A screwdriving drive needs 300 of these a year to pass 55 N m at 740 rpm from a gear to a splined shaft that slides 200 mm through it. Measured from the gear's rear thrust face, forward positive, a 20-tooth gear of module 1.5 with a 25 mm face meshes at 30 mm centres between thrust washers 26.4 mm apart; needle bearings and lip seals for a 20 mm shaft lie on both sides, from -22 to 48 mm over all. A nose with a 20 mm bore follows, with a bush of 18.4 mm bore from 110 to 127 mm, where the sleeve must end. The shaft has 18 involute teeth, module 0.8, 25°, 15.7 mm over the tips; at full stroke its teeth end at 92.8 mm, and a 16.2 mm land behind it, at 69 to 73 mm, needs guiding.

Gear, bearing tracks and spline hub share one axis and one torque, so I make them as one piece. It is turned, drilled, broached and hobbed in 16MnCr5, then case-hardened all over, because teeth, needles, lips and sliding spline all need a hard surface.

The spline fills the front 30 mm, from 96.8 to 126.8 mm, which leaves 4 mm to the shaft's tail at full stroke. Its pressure is about 13 MPa if all teeth share. Behind it the bore opens to 16 mm, and from the rear as far as 77 mm it is ground to 16.25 mm to guide the land. A short funnel leads the land in.

Outside, the journals are 19.99 mm. The long middle drops to 19.4 mm to clear the nose, where torsion is about 76 MPa over the 16.25 mm bore. The front 19 mm are ground to 18.3 mm to run in the bush; over the 15.9 mm spline there, even the full torque would give only about 106 MPa.

CAD program (CadQuery, mm):

```python
"""Output sleeve."""

from math import acos, cos, pi, radians, sin, tan
import cadquery as cq

EDGE = 0.5  # edge break and lead-in
ROOT = 0.4  # radius in a turned shoulder
LIP_LEAD, LIP_LEAD_LENGTH = 0.4, 1.4  # the cone on a shaft's end that a seal's lip slides up
PLATE_LENGTH = 45
HOUSING_LENGTH = 62
FRONT_Y = PLATE_LENGTH + HOUSING_LENGTH
MODULE, TEETH, FACE, BACKLASH = 1.5, 20, 25, 0.08
GEAR_D = MODULE * (TEETH + 2)
HUB_D, HUB_RISE = 25.5, 0.5
HUB_LENGTH = FACE + 2 * HUB_RISE
NEEDLE_BORE = 20
NEEDLE_WIDTH = 16
JOURNAL_D = NEEDLE_BORE - 0.01
NEEDLE_SEAT = NEEDLE_WIDTH + EDGE
WASHER_T = 1
GEAR_FLOAT = 0.4
GEAR_Y = PLATE_LENGTH + WASHER_T + GEAR_FLOAT / 2
SPLINE_MODULE = 0.8
SPLINE_TEETH = 18
SPLINE_ANGLE = 25
SPLINE_SHIFT = 0.2
SPLINE_BORE = 13.5
SPLINE_HUB_D = 15.9
SPLINE_HUB = 30
SLEEVE_D, SLEEVE_TIP_D, SLEEVE_TIP = 19.4, 18.3, 19
SLEEVE_BORE, SLEEVE_GUIDE = 16.25, 97.5  # ground so far: it guides the land behind the shaft's teeth, and with it the tail of the extended shaft
SLEEVE_DRILL, SLEEVE_FUNNEL = 16, 2
OUTPUT_SEAL_WIDTH = 4
OUTPUT_SEAT = NEEDLE_SEAT + EDGE + OUTPUT_SEAL_WIDTH
SLEEVE_TAIL = WASHER_T + OUTPUT_SEAT + EDGE
NOSE_LENGTH = 70
RING_LIP = 0.8
WIPER_ROOM = 3.2
NOSE_END_Y = FRONT_Y + NOSE_LENGTH
HUB_END_Y = NOSE_END_Y - RING_LIP - WIPER_ROOM
SLEEVE_END = HUB_END_Y - GEAR_Y


def half_section(corners):
    """The closed wire of a turned outline, to be revolved about z. A corner is (diameter, z),
    with a chamfer's size or, negative, a radius as a third value if it is a square corner."""
    section = cq.Workplane("XZ").moveTo(corners[0][0] / 2, corners[0][1])
    for i, (d, z, *cut) in enumerate(corners[1:], 1):
        if not cut:
            section = section.lineTo(d / 2, z)
            continue
        here = cq.Vector(d / 2, z)
        back, ahead = ((cq.Vector(c[0] / 2, c[1]) - here).normalized() for c in (corners[i - 1], corners[i + 1]))
        start, end = here + back * abs(cut[0]), here + ahead * abs(cut[0])
        section = section.lineTo(start.x, start.y)
        if cut[0] < 0:
            section = section.tangentArcPoint((end.x, end.y), relative=False)
        else:
            section = section.lineTo(end.x, end.y)
    return section.close()


def polar(radius, angle):
    return radius * cos(angle), radius * sin(angle)


def half_tooth(radius, module, teeth, angle, shift=0, thinning=0):
    """Half the angle that an involute tooth takes up at a radius."""
    pressure = radians(angle)
    there = acos(min(module * teeth / 2 * cos(pressure) / radius, 1))
    return (pi / 2 + 2 * shift * tan(pressure) - thinning / module) / teeth + tan(pressure) - pressure - tan(there) + there


def tooth_gap(z, length, module, teeth, angle, thinning, root_radius):
    """One gap that the hob cuts, on +x."""
    root = module * (teeth / 2 - 1.25)
    foot = module * teeth / 2 * cos(radians(angle))
    top = module * (teeth / 2 + 1.1)
    radii = [foot + (top - foot) * (k / 5) ** 1.5 for k in range(6)]
    turns = [pi / teeth - half_tooth(r, module, teeth, angle, thinning=thinning) for r in radii]
    right = [polar(r, -t) for r, t in zip(radii, turns)]
    left = [polar(r, t) for r, t in zip(radii, turns)]
    return (
        cq.Workplane("XY", origin=(0, 0, z))
        .moveTo(*polar(root, -turns[0]))
        .lineTo(*right[0])
        .spline(right[1:], includeCurrent=True)
        .threePointArc((top, 0), left[-1])
        .spline(left[-2::-1], includeCurrent=True)
        .lineTo(*polar(root, turns[0]))
        .close()
        .extrude(length)
        .edges("|Z").edges("<X").fillet(root_radius)
    )


def spline_outline(flank, teeth):
    """The outline of a splined hole with a groove on +x; flank lists radii and the groove's half angle there."""
    tooth = [(r, -t) for r, t in flank] + flank[::-1]
    return [polar(r, t + 2 * pi * k / teeth) for k in range(teeth) for r, t in tooth]


def lip_lead(d, z, way):
    """Corners of a seal's lead-in on a shaft that ends at z, from the end inward; way is the side on which the shaft lies."""
    return [(d - 2 * LIP_LEAD, z), (d, z + way * LIP_LEAD_LENGTH)]


GEAR_BLANK = [(JOURNAL_D, 0, -ROOT), (HUB_D, 0), (HUB_D, HUB_RISE, -ROOT), (GEAR_D, HUB_RISE, EDGE), (GEAR_D, HUB_RISE + FACE, EDGE),
              (HUB_D, HUB_RISE + FACE, -ROOT), (HUB_D, HUB_LENGTH), (JOURNAL_D, HUB_LENGTH, -ROOT)]
SLEEVE_STEP = HUB_LENGTH + WASHER_T + OUTPUT_SEAT
HUB_START = SLEEVE_END - SPLINE_HUB
SLEEVE_BORE_END = HUB_START - (SLEEVE_DRILL - SPLINE_BORE) / 2 / tan(radians(59))
SLEEVE_GUIDE_FROM = SLEEVE_FUNNEL - SLEEVE_TAIL
SLEEVE_GUIDE_TO = SLEEVE_GUIDE_FROM + SLEEVE_GUIDE
SLEEVE_CONTOUR = [(SLEEVE_BORE + 2 * EDGE, -SLEEVE_TAIL), *lip_lead(JOURNAL_D, -SLEEVE_TAIL, 1), *GEAR_BLANK, (JOURNAL_D, SLEEVE_STEP - 0.5), (SLEEVE_D, SLEEVE_STEP + 1),
                  (SLEEVE_D, SLEEVE_END - SLEEVE_TIP - 2), (SLEEVE_TIP_D, SLEEVE_END - SLEEVE_TIP), (SLEEVE_TIP_D, SLEEVE_END, 0.3), (SPLINE_BORE, SLEEVE_END, EDGE),
                  (SPLINE_BORE, HUB_START), (SLEEVE_DRILL, SLEEVE_BORE_END), (SLEEVE_DRILL, SLEEVE_GUIDE_TO), (SLEEVE_BORE, SLEEVE_GUIDE_TO), (SLEEVE_BORE, SLEEVE_GUIDE_FROM)]
HUB_FLANK_DS = [SPLINE_BORE - 0.1 + (SPLINE_HUB_D - SPLINE_BORE + 0.1) * k / 6 for k in range(7)]
SPLINE_BROACH = spline_outline([(d / 2, half_tooth(d / 2, SPLINE_MODULE, SPLINE_TEETH, SPLINE_ANGLE, SPLINE_SHIFT)) for d in HUB_FLANK_DS], SPLINE_TEETH)
HUB_FLANKS = [SPLINE_BROACH[k:k + len(HUB_FLANK_DS)] for k in range(0, len(SPLINE_BROACH), len(HUB_FLANK_DS))]


def gear_gaps():
    gap = tooth_gap(HUB_RISE, FACE, MODULE, TEETH, 20, BACKLASH, root_radius=0.35 * MODULE).val()
    return cq.Workplane("XY").polarArray(0, 180 / TEETH, 360, TEETH).eachpoint(lambda loc: gap.moved(loc))


def broach():
    outline = cq.Workplane("XY", origin=(0, 0, SLEEVE_END)).moveTo(*HUB_FLANKS[-1][-1])
    for flank in HUB_FLANKS:
        outline = outline.lineTo(*flank[0]).spline(flank[1:], includeCurrent=True)
    return outline.close().extrude(-SPLINE_HUB - 2)


sleeve = (
    half_section(SLEEVE_CONTOUR)
    .revolve(360, (0, 0, 0), (0, 1, 0))
    .cut(gear_gaps())
    .cut(broach())
)

result = sleeve
```
